- Carries the removable interior of a wall panelboard. Places are (x from centre line, z above box bottom), mm.
- Hangs on M10 studs at (±207, 79.5 and 816.5); passes a 620 × 874 opening. Behind it, 5 mm is free.
- Breakers: M5 at x ±220, 18 a side, pitch 19.05, from z 378.9 left, 397.9 right. A screwdriver levers them on from slots at x ±239.5, 18 a side, same pitch, from z 388.4.
- Bus: M8 square-necked bolts (0, 436 and 664.6).
- Joint bracket: 14 × 2.5 tongue (0, 270.3), M6 (0, 332).
- Other M6: (±135 and ±185, 394), (±222, 737 and 753), (−135.5, 164 and 348), (0, 144 and 176).
- Earth lug: M6 (139.5, 228), (150.5, 238); 27 × 6 rib (145, 202.6). Earth bar: M4 (185, 232.4 and 299.6).
- Guard brackets: 4 mm rivets (±219, 141 and 157).
- Load: 150 N of breakers, about 22 kg of interior and covers, 200 N from a hand.
- 2,000 yearly.

One flat sheet, 525 × 750 × 2.5 mm, locates everything, so all positions come from one clamping on a turret punch. No die is needed at 2,000 a year.

The upper studs carry the weight: (150 + 22 × 9.81) / 2 = 183 N each. Their 11 mm holes would lie only 1 mm from the sheet's edge, so two ears 26 mm wide raise that to 7.5 mm. The lower studs enter open 12 mm notches with room above them, which guide but don't carry.

A 200 N push in the middle, taken as a beam between studs 737 mm apart, gives 200 × 737 / 4 = 36.9 Nm. Across a row of breaker slots, 472 mm of sheet remains, so the stress is about 75 MPa. The bare sheet would sag 200 × 737³ / (48 × 210,000 × 684) = 11.6 mm, more than the 5 mm behind it, so a hard push can bring the pan to rest on the back; 75 MPa is the upper bound.

Most threads are in collars drawn to the rear: 4.5 mm of M5 instead of 2.5. The end barrier and earth lug use six clinch nuts. Square holes keep the bus bolts from turning while they are tightened from the front.

The steel is DC01, powder coated with threads and earth contacts masked.

The model, in CadQuery:

```python
"""Pan, lying on its back: y runs up the panel and z toward the front. Its origin is the middle of its face, 448 mm above the box bottom. A screwdriver in a slot levers a breaker onto the bars; its screw enters an anchor hole."""

import cadquery as cq

SIDES = (-1, 1)
PLATE = 2.5  # pan and what stands on it
CLEAR = {4: 4.5, 5: 5.5, 6: 6.6, 8: 9, 10: 11}  # square holes of these sizes take the largest necks of DIN 603
TAPPED_COLLAR = {4: 1.4, 5: 2, 6: 2.4}  # how far it stands behind its sheet
CLINCH_HOLE = 8.7
RIVET_HOLE = 4.2
PAN_Z = 448
PAN_W = 525
PAN_HIGH = 750
STUD_D = 10
STUD_X = 207
STUD_Y = 368.5
STUD_NOTCH = 12
EAR, NOTCH_SLACK = 26, 2  # the pan hangs by two closed ears on the upper studs, and its lower notches only guide it
STUDS = [(s * STUD_X, PAN_Z + e * STUD_Y) for e in (1, -1) for s in SIDES]
LIFT_HOLE, LIFT_HOLES = 19, [(s * 107, 798) for s in SIDES]
TOOL_HOLE, TOOL_HOLES = 4, [(s * x, z) for s in SIDES for x, z in ((163, 473), (113, 393))]
OPTION_HOLE, OPTION_HOLES, SPARE_TAPS = 8, [(186, 700)], [(-122, 135)]
POLE, POLES = 38.1, 9  # a side
ANCHOR_X, ANCHOR_TAP = 220, 5
SLOT_X, SLOT_LONG, SLOT_W, SLOT_TIP, SLOT_TAPER = 239.5, 26.5, 5.5, 2.6, 8
SLOT_EDGE = [(-SLOT_LONG / 2, -SLOT_TIP / 2), (1.5 - SLOT_LONG / 2, -SLOT_W / 2), (SLOT_LONG / 2 - SLOT_TAPER, -SLOT_W / 2), (SLOT_LONG / 2, -SLOT_TIP / 2)]
COMB_W, COMB_TOOTH, COMB_TOOTH_W, COMB_TEETH = 3.5, 9.5, 3.4, 4
BUS_Z = 550.3
BOLT_PITCH = 3 * POLE
STACK_BOLT = 8
PLAY = 0.4  # across the earth lug's rib and along the joint bracket's tongue; the tongue's thickness has twice that
SCREW_REACH = 299
END_Z = 766
END_SCREWS = [(s * 222, END_Z - y) for s in SIDES for y in (13, 29)]
BRACKET_X = 160
BRACKET_Z = 369
BRACKET_SCREW_X, BRACKET_SCREW_Y = 25, 25
POST_X = 209
POST_RIVET_X, POST_RIVET_Y = 10, 8
JOINT_Z = 294
SADDLE_W = 50
TONGUE = 14
SADDLE_SCREW_Y = 38
LUG_W = 27
TANG_Y = 42
TANG_HOLES = [(s * 5.5, TANG_Y + s * 5) for s in SIDES]
HEEL_Y = 11.6
HEEL_W = 6
HEEL_SLOT_W = HEEL_W + PLAY
BASE_Z = 160
BASE_SCREW_Y = 16
NEUTRAL_X, NEUTRAL_Z = -135.5, 256
FOOT_SCREW_Y = 92
COMB_BAR_PITCH = 8.4
COMB_BAR_FIXED = 4
EARTH_X = 185
EARTH_Z = 266
EARTH_LUG_X, EARTH_LUG_Z = 145, 191  # the earth lug, on bare metal beside the earth bar, takes the feeder's earth wire
SLOT_ROWS = [POLE / 2 * (POLES - 0.5 - k) for k in range(2 * POLES)]
COMB_SLOTS = [(s * SLOT_X, BUS_Z - s * y) for s in SIDES for y in SLOT_ROWS[::2]]
LEVER_SLOTS = [(s * SLOT_X, BUS_Z - s * y) for s in SIDES for y in SLOT_ROWS[1::2]]
ANCHORS = [(s * ANCHOR_X, BUS_Z - s * (y - POLE / 4)) for s in SIDES for y in SLOT_ROWS]
NECK_HOLES = [(0, BUS_Z + BOLT_PITCH * k) for k in (-1, 0, 1, 2)]
TONGUE_SLOT, TONGUE_SLOTS = (TONGUE + PLAY, PLATE + 2 * PLAY), [(0, JOINT_Z - (SADDLE_W - PLATE) / 2)]
BRACKET_SCREWS = [(s * BRACKET_X + e * BRACKET_SCREW_X, BRACKET_Z + BRACKET_SCREW_Y) for s in SIDES for e in SIDES]
SADDLE_SCREWS = [(0, JOINT_Z + SADDLE_SCREW_Y)]
STUD_NOTCHES = [(x, z + NOTCH_SLACK - STUD_NOTCH / 2) for x, z in STUDS[2:]]
FOOT_SCREWS = [(NEUTRAL_X, NEUTRAL_Z + s * FOOT_SCREW_Y) for s in SIDES]
BASE_SCREWS = [(0, BASE_Z + s * BASE_SCREW_Y) for s in SIDES]
CLINCH_NUTS = END_SCREWS + [(EARTH_LUG_X + x, EARTH_LUG_Z + y) for x, y in TANG_HOLES]
EARTH_HEEL = (EARTH_LUG_X, EARTH_LUG_Z + HEEL_Y)
POST_RIVETS = [(s * (POST_X + POST_RIVET_X), PAN_Z - SCREW_REACH + e * POST_RIVET_Y) for s in SIDES for e in SIDES]
COMB_FIXINGS = [s * COMB_BAR_FIXED * COMB_BAR_PITCH for s in SIDES]
EARTH_SCREWS = [(EARTH_X, EARTH_Z + y) for y in COMB_FIXINGS]


def level(z=0):
    return cq.Workplane("XY", origin=(0, -PAN_Z, z))


def holes(places, d, reach=PLATE):
    """Round cutters which reach so far backward from the face."""
    return level().pushPoints(places).circle(d / 2).extrude(-reach)


def collars(sheet, places, d):
    """The sheet with tapped collars drawn backward out of it."""
    drawn = level(-PLATE).pushPoints(places).circle((d + PLATE) / 2).extrude(-TAPPED_COLLAR[d])
    return sheet.union(drawn).cut(holes(places, d, PLATE + TAPPED_COLLAR[d]))


def lever_slots():
    slot = cq.Workplane("XY").polyline(SLOT_EDGE + [(x, -y) for x, y in SLOT_EDGE[::-1]]).close().extrude(-PLATE).val()
    return cq.Workplane("XY").newObject(
        [slot.moved(cq.Location((x, z - PAN_Z, 0), (0, 0, 1), 180 if x > 0 else 0)) for x, z in LEVER_SLOTS]
    )


def comb_teeth():
    pitch = (SLOT_LONG - COMB_TOOTH_W) / (COMB_TEETH - 1)
    places = [(x + pitch * (k - (COMB_TEETH - 1) / 2), z) for x, z in COMB_SLOTS for k in range(COMB_TEETH)]
    return level().pushPoints(places).rect(COMB_TOOTH_W, COMB_TOOTH).extrude(-PLATE)


pan = (
    cq.Workplane("XY")
    .rect(PAN_W, PAN_HIGH)
    .extrude(-PLATE)
    .union(level().pushPoints(STUDS[:2]).rect(EAR, EAR).extrude(-PLATE))
    .cut(level().pushPoints(COMB_SLOTS).rect(SLOT_LONG, COMB_W).extrude(-PLATE))
    .cut(comb_teeth())
    .cut(lever_slots())
    .cut(level().pushPoints(NECK_HOLES).rect(CLEAR[STACK_BOLT], CLEAR[STACK_BOLT]).extrude(-PLATE))
    .cut(level().pushPoints(TONGUE_SLOTS).rect(*TONGUE_SLOT).extrude(-PLATE))
    .cut(level().pushPoints(STUD_NOTCHES).slot2D(2 * STUD_NOTCH, STUD_NOTCH, 90).extrude(-PLATE))
    .cut(level().pushPoints([EARTH_HEEL]).slot2D(LUG_W + HEEL_SLOT_W, HEEL_SLOT_W).extrude(-PLATE))
    .cut(holes(STUDS[:2], CLEAR[STUD_D]))
    .cut(holes(LIFT_HOLES, LIFT_HOLE))
    .cut(holes(TOOL_HOLES, TOOL_HOLE))
    .cut(holes(OPTION_HOLES, OPTION_HOLE))
    .cut(holes(POST_RIVETS, RIVET_HOLE))
    .cut(holes(CLINCH_NUTS, CLINCH_HOLE))  # too close together for collars, they take clinch nuts
)
pan = collars(pan, ANCHORS, ANCHOR_TAP)
pan = collars(pan, BRACKET_SCREWS + SADDLE_SCREWS + FOOT_SCREWS + BASE_SCREWS + SPARE_TAPS, 6)
pan = collars(pan, EARTH_SCREWS, 4)

result = pan
```
